On top of a camera, a finger turns this part to change the exposure, feeling the clicks of the encoder beneath. Heights are from the roof's surface: the roof is 1.2 mm thick with a 6 mm hole, the encoder's body ends at -2.2, and its 3 mm shaft, with a flat 1 mm from the axis above -1.8, ends at +1.7 and is tapped M1.4 for 3 mm. A power lever 11.5 mm across turns 14.6 mm away, the whole may stand 4 mm high, a stuck-on disc of 10 x 0.2 mm is to finish the top flush, and 100,000 a year are called for.

A 16 mm dial gives the finger a good lever and still passes the power lever by 0.85 mm. It is 3 mm high and runs 0.2 mm above the roof.

It is a PC-ABS moulding, painted to match the body. The rim has 32 teeth, 0.4 mm deep, crossed by ring grooves. The grooves would lock it in a plain mould, so four slides form the rim.

The underside is hollow, with a 1.2 mm top. A 5.4 mm hub reaches down through the roof's hole and ends at -1.6, 0.6 mm above the encoder. Its bore has a flat, which takes the torque. The hub stops 0.2 mm short of the shoulder at -1.8, where the shaft's flat begins: if it were drawn right down to there, a hub slightly too long would rest on that shoulder, on one side only, and tilt the dial before the screw seats it on the shaft's end.

An M1.4 x 3 screw holds the dial down. Its head clamps 0.8 mm of plastic on the shaft's end, and 2.2 mm of thread engages. The head ends level with the floor of a recess 10.2 mm across and 0.2 mm deep, where the disc covers it.

The part in CadQuery (millimetres):

```python
"""Command dial: z = 0 is the rim's underside, 0.2 mm above the roof's surface."""

from math import cos, radians, sin, sqrt
import cadquery as cq

WALL, PLAY, BOND, DRAFT = 1.2, 0.2, 0.1, 0.6
SMALL_CLEAR = 1.6
HEAD_SEAT = 3.3
BAND = -53
BOARD_T = 0.8
LOW_ROOF = -59.5
TOP_BOARD_X = BAND - BOARD_T
COMMAND_D = 16
COMMAND_H = 3
SHAFT_D = 3
SHAFT_FLAT = 1
SHAFT_L = 7.4
HUB_D = 5.4
DIAL_SEAT, CAP_D, CAP_T = 2.3, 10, 0.2  # a screw under the stuck-on disc holds the dial
LEVER_Z = (TOP_BOARD_X - LOW_ROOF + PLAY, 8.2)


def shaft_section(plane, play=0):
    r = (SHAFT_D + play) / 2
    flat = SHAFT_FLAT + play / 2
    y = sqrt(r**2 - flat**2)
    return plane.moveTo(flat, y).threePointArc((-r, 0), (flat, -y)).close()


def knurl(d, teeth):
    return [((d / 2 - 0.4 * (k % 2)) * cos(radians(180 * k / teeth)), (d / 2 - 0.4 * (k % 2)) * sin(radians(180 * k / teeth))) for k in range(2 * teeth)]


d = COMMAND_D
height = COMMAND_H
rows = 3

top = cq.Workplane("XY", origin=(0, 0, height))

p = cq.Workplane("XY").polyline(knurl(d, 2 * d)).close().extrude(height, taper=DRAFT)
for k in range(1, rows + 1):
    groove = (
        cq.Workplane("XZ")
        .moveTo(d / 2 + 0.3, height * k / rows)
        .polygon(4, 2 * 0.55)
        .revolve(360, (0, 0, 0), (0, 1, 0))
    )
    p = p.cut(groove)

p = p.cut(cq.Workplane("XY").circle((d - 3.4) / 2).extrude(height - WALL, taper=1))

hub = (
    cq.Workplane("XY", origin=(0, 0, height - WALL))
    .circle(HUB_D / 2)
    .extrude(-(height - WALL + 1.8), taper=DRAFT)  # stops 0.2 mm short of the shoulder where the shaft's flat begins
)
p = p.union(hub)

shaft = shaft_section(cq.Workplane("XY", origin=(0, 0, -2)), BOND).extrude(SHAFT_L - LEVER_Z[0] + 2)
p = p.cut(shaft)
p = p.cut(cq.Workplane("XY").circle(SMALL_CLEAR / 2).extrude(height))
p = p.cut(top.circle(HEAD_SEAT / 2).extrude(DIAL_SEAT - height, taper=DRAFT))
p = p.cut(top.circle((CAP_D + PLAY) / 2).extrude(-CAP_T))

result = p
```
